Where the output shaft of a therapy machine leaves its plastic cover, dust and wiping water must be kept out.

- The rotating neck is 30 mm in diameter and passes a 32 mm hole in the cover.
- Around the hole the cover has a flat face, 60 mm in diameter.
- A 58 mm disc on the neck turns parallel to that face, 2 mm away. The seal lives in this gap and shall turn with the neck.
- The cover can shift: the neck may move up to 0.7 mm sideways under load.
- Speed is at most 3 degrees a second, back and forth; drag must be negligible because motor current is used to sense the patient.
- One at each end of the shaft, so 400 a year.

At 3 degrees a second almost nothing wears, and low drag matters more than a tight seal. A lip seal would press on the neck and would need a true, rigid bore, which a plastic cover with a moving neck does not offer. A ring of soft closed-cell foam seals such a gap; open cells would soak up the wiping water and pass it on to the hole.

It is cut flat from 3 mm sheet and sits in the 2 mm gap, so it is squeezed by a third. That keeps it touching the cover's face when the neck shifts sideways. The hole is 29.1 mm, 3% under the neck, which centres the ring but cannot turn it: even if the foam pressed on the neck as hard as on the cover's face, the neck's grip would be only 7% of the face's drag. Disc and face press on the ring alike, so it could slip on either. The foam is therefore bought with a self-adhesive back and stuck to the disc: the ring turns with the neck, and the rubbing takes place on the cover's smooth face.

The outside is 59 mm. This covers the disc's edge by 0.5 mm all round, yet stays on the 60 mm flat while the neck is centred. It needs no other glue, and is replaced by taking off the flange and peeling the ring from its disc.

As drawn, the ring is too wide for negligible drag. Soft closed-cell foam squeezed by a third presses with about 0.03 N/mm². With friction of 0.5, the face between the 32 mm hole and the disc's edge drags with 0.03 x 0.5 x 42,500 mm³ = 0.64 N m. Both ends together take 1.3 N m, a quarter of the 5 N m from the patient that the motor current must show at the finest setting. The outside must therefore come down from 59 to 40 mm. That leaves 0.03 x 0.5 x 8,200 mm³ = 0.12 N m at each end, 5% of the 5 N m for both, and the ring still laps the hole's edge by 3.3 mm when the neck has moved 0.7 mm.

CAD program (OpenSCAD, mm):

```openscad
// Wiper ring.

$fn = 96;

NECK_D = 30;
DISC_D = 58;
WIPER_T = 3;
eps = 0.01;

module wiper_ring() {
    difference() {
        cylinder(r = DISC_D / 2 + 0.5, h = WIPER_T);
        translate([0, 0, -eps])
            cylinder(r = 0.97 * NECK_D / 2, h = WIPER_T + 2 * eps);
    }
}

wiper_ring();
```
